A sloping leg of a drone's landing gear ends above a skid tube. One part must join the two. The datum is the skid's axis where the leg's axis meets it.

- Leg: square tube, 45 mm inside, at 44° to the floor, ending 55.5 mm from the datum. Two M6 bolts cross it, parallel to the skid, 10 and 28 mm from its end. Windows in its walls let rain and mud in.
- Skid: 25 mm tube, level and square to the leg, with M5 screws through it, square to the leg's axis, 33 mm to each side.
- Floor: 27 mm below the skid's axis. The part must touch down itself after the skid has sunk 3 mm.
- Landing: 3.5 kN upward.
- Mud, stones and rain; it will be scraped.
- The yearly need is 400.

The stresses are low, and scraping on stones is certain, so I choose acetal: it is tough, doesn't corrode and is light.

A square plug of 44.7 enters the leg by 38 and takes both bolts. Across the leg, 3.5 kN x cos 44° at 55.5 mm bends the plug with 140 N m. That is 10 MPa at the leg's end, even with the 25 mm bore that hollows it out.

That bore opens upward, and without a drain it would hold some 19 ml of the rain and mud that come in through the leg's windows. So a 6 mm drain hole, square to the leg's axis and 45.5 mm up it from the datum, runs from the bore's lowest corner out through the underside, clear of the leg's end. Even three times 10 MPa at the hole's edge is half of what acetal bears.

The skid runs through a boss 84 long, so that its screws sit well inside. On that length 3.5 kN presses with under 2 MPa. Flats on the boss seat the screw heads and nuts.

The sole is level, 24 below the skid's axis, so it stands 3 off the floor.

Four hundred a year don't pay for a mould. It is milled from block, one boss from each side, then cross-drilled in a jig.

The part in CadQuery (millimetres):

```python
"""Skid clamp. A shoe that plugs the leg's end; its x runs down the leg, and its z along the skid."""

import math
import cadquery as cq

SIDES = (-1, 1)
CLEAR = {3: 3.4, 4: 4.5, 5: 5.5, 6: 6.6, 8: 9}


def polar(radius, angle):
    return radius * math.cos(math.radians(angle)), radius * math.sin(math.radians(angle))


TUBE_WALL = 2.5
BEAM_Z = 324
LEG_S = 50
LEG_ANGLE = 44
LEG_L = 372
SKID_Z = 27
SKID_R = 12.5
PLUG_L, LEG_BOLTS, BOSS_R, BOSS_Y, SKID_SCREW_Y = 38, (-28, -10), 16.5, 42, 33
SOLE_X, SOLE_Z = (-36, 17.5), -24  # the shoe at the leg's end, from the skid's axis
PLUG_BORE = (25, 50)  # the plug is hollow
LEG_REACH = (BEAM_Z - SKID_Z) / math.sin(math.radians(LEG_ANGLE))

SKID_OFFSET, SKID_PLUG, SKID_PAD = LEG_REACH - LEG_L, LEG_S - 2 * TUBE_WALL - 0.3, BOSS_R - 1
PLUG_END = -SKID_OFFSET - PLUG_L


def from_skid(x, z):
    """A point in the skid's upright frame, turned into the leg's."""
    c, s = polar(1, LEG_ANGLE)
    return x * c - z * s, x * s + z * c


half = SKID_PLUG / 2
heel, toe, waist = [from_skid(*p) for p in ((SOLE_X[0], SOLE_Z), (SOLE_X[1], SOLE_Z), (SOLE_X[0] - 6, 0))]
rise = polar((half - toe[1]) / math.cos(math.radians(LEG_ANGLE)), 90 + LEG_ANGLE)
instep = (toe[0] + rise[0], toe[1] + rise[1])

clamp = (
    cq.Workplane("XY")
    .moveTo(*heel)
    .lineTo(*toe)
    .lineTo(*instep)
    .lineTo(PLUG_END, half)
    .lineTo(PLUG_END, -half)
    .lineTo(-SKID_OFFSET, -half)
    .threePointArc(waist, heel)
    .close()
    .extrude(half, both=True)
    .edges("|Z and <X")
    .chamfer(1.5)
)
for corner, radius in ((heel, 3), (toe, 3), (instep, 20)):
    clamp = clamp.edges(cq.selectors.NearestToPointSelector((*corner, 0))).fillet(radius)

boss = (
    cq.Workplane("XY")
    .circle(BOSS_R)
    .extrude(BOSS_Y, both=True)
    .intersect(cq.Workplane("XY").box(2 * BOSS_R + 2, 2 * SKID_PAD, 2 * BOSS_Y + 2))
)

skid_bore = cq.Workplane("XY").circle(SKID_R + 0.1).extrude(BOSS_Y + 1, both=True)  # 25 mm tube
leg_bolt_holes = (
    cq.Workplane("XY")
    .pushPoints([(x - SKID_OFFSET, 0) for x in LEG_BOLTS])
    .circle(CLEAR[6] / 2)
    .extrude(half + 1, both=True)
)
screw_holes = (
    cq.Workplane("XZ")
    .pushPoints([(0, s * SKID_SCREW_Y) for s in SIDES])
    .circle(CLEAR[5] / 2)
    .extrude(SKID_PAD + 1, both=True)
)

bore_d, bore_depth = PLUG_BORE
plug_bore = (
    cq.Workplane("XY", origin=(PLUG_END, 0, 0))
    .moveTo(-1, 0)
    .lineTo(-1, bore_d / 2)
    .lineTo(bore_depth, bore_d / 2)
    .lineTo(bore_depth + 0.3 * bore_d, 0)
    .close()
    .revolve(360, (0, 0, 0), (1, 0, 0))
)
drain = (
    cq.Workplane("XZ", origin=(PLUG_END + bore_depth - 2, 0, 0))
    .circle(6 / 2)
    .extrude(SKID_PLUG)  # takes in the bore's lowest corner
)

result = (
    clamp.union(boss)
    .cut(leg_bolt_holes)
    .cut(skid_bore)
    .cut(screw_holes)
    .cut(plug_bore)
    .cut(drain)
)
```
